When its tube is blocked, solder wire pushes the tube away from the feeder. This part holds the tube's fitting and turns that movement into a switch signal. Distances are downward from the face of the wire guide, which is the upper stop.

- It slides on a fixed stem: 5 mm shank from 0 to 12 mm, then an 8.9 mm head to 15 mm.
- A spring, 7 mm outside, stands on the head and needs 9 mm of height at rest, where it gives 2.4 N (0.4 N/mm).
- The fitting has an M10 × 1 thread, 4 mm long, and points up.
- The switch's roller is 4.8 mm across. At rest its centre is 12.8 mm down and 9.0 mm from the axis; it trips when pushed 1.33 mm outward.
- Trip below 5 N, within 4 mm of travel.
- Stay within 22 mm across.
- 200 a year.

Every surface is round about the wire, so the collar is turned, in 6061 aluminium for low weight on a light spring.

Outside, it is 13 mm across beside the resting roller. Above that, a cone 3 mm long widens it to 16.5 mm. As the collar moves down, the cone pushes the roller out, by about 1.6 mm at the end of travel, which is past the trip point. The spring then gives 2.4 + 3.5 × 0.4 = 3.8 N, under the 5 N limit.

Inside, a 5.1 mm bore, 3 mm long, runs on the shank, and a 9 mm bore on the head. Guided by the short upper bore alone, 0.1 mm of play would allow about 2° of tilt; with the head 12 mm below, it is about 0.5°. A 7.4 mm bore between them houses the spring. Its step meets the head after 3.5 mm and ends the travel. The lower end takes the fitting in an M10 × 1 thread, 6 mm deep.

The part in FreeCAD (millimetres):

```python
"""Jam collar. A blocked tube pulls it down against its spring, and its cone trips the switch. z points up, and the face of the wire guide is at z = -41."""

import FreeCAD as App
import Part
from FreeCAD import Vector


def turned(profile):
    """Revolves a profile of (diameter, z) about z."""
    points = [Vector(d / 2, 0, z) for d, z in profile]
    face = Part.Face(Part.makePolygon(points + points[:1]))
    return face.revolve(Vector(0, 0, 0), Vector(0, 0, 1), 360)


EXIT_Z = -41
COLLAR_D, COLLAR_Z, COLLAR_CONE = (13, 16.5), (-62, EXIT_Z), (-53, -50)
JAM_TRAVEL = 3.5
STEM_Z = (-56, -53)
JAM_SPRING_Z = (STEM_Z[1], EXIT_Z - 3)
COLLAR_BORE = 9

(low, top), stop = COLLAR_Z, STEM_Z[1] + JAM_TRAVEL
collar = turned([(10, low), (COLLAR_D[0], low), *zip(COLLAR_D, COLLAR_CONE), (COLLAR_D[1], top), (5.1, top),
                 (5.1, JAM_SPRING_Z[1]), (7.4, JAM_SPRING_Z[1]), (7.4, stop), (COLLAR_BORE, stop),
                 (COLLAR_BORE, low + 6), (10, low + 6)])

result = collar
Part.show(result)
```
